A life-size exhibit figure is steadied by a post behind it, and this piece joins the post to the base. A steel socket tube of 54 mm outside diameter is welded upright on its middle. Below lies a flat steel pad, 200 mm square, with a round window of 130 mm in its middle and four M8 threads on a 150 mm square about the same centre. Part of the piece reaches under the plinth through a notch 210 mm wide. A 200 N push on the figure acts 1.57 m above it, from front or back. Two are needed a year, and the post must be able to shift slightly before the bolts are tightened.

The push gives 200 N × 1.57 m = 314 N m. Two bolts on one side resist it over 150 mm, so each pulls with about 1 050 N.

A flat plate of S235 does this and welds well to the socket. It is 200 mm square, like the pad below, and passes the notch with 5 mm on each side. At 10 mm thick it bends between bolt line and socket, a lever of 75 − 27 = 48 mm: 2 × 1 050 × 48 / (54 × 10²/6) = 112 MPa over the socket's own width, where the bending gathers. This is under half the 235 MPa at which S235 yields. That keeps the post's lean small.

The bolt holes are 10 mm for M8, which lets the post move 1 mm any way before it is clamped. The corners have a radius of 10 mm, and a 16 mm hole opens the middle under the socket. Everything is a cut through flat plate, so the laser makes the whole piece; it is painted after welding.

CAD program (build123d, mm):

```python
"""Post foot."""

from functools import cache
from build123d import *

PAD_T = 10
POST_FOOT = 200
POST_BOLTS = 150
POST_BOLT_HOLE = 10
CABLE_HOLE = 16


def post_plate(hole, window):
    with BuildPart() as plate:
        with BuildSketch():
            RectangleRounded(POST_FOOT, POST_FOOT, 10)
            Circle(window / 2, mode=Mode.SUBTRACT)
            with GridLocations(POST_BOLTS, POST_BOLTS, 2, 2):
                Circle(hole / 2, mode=Mode.SUBTRACT)
        extrude(amount=PAD_T)
    return plate.part


@cache
def make_post_foot():
    return post_plate(POST_BOLT_HOLE, CABLE_HOLE)


result = make_post_foot()
```
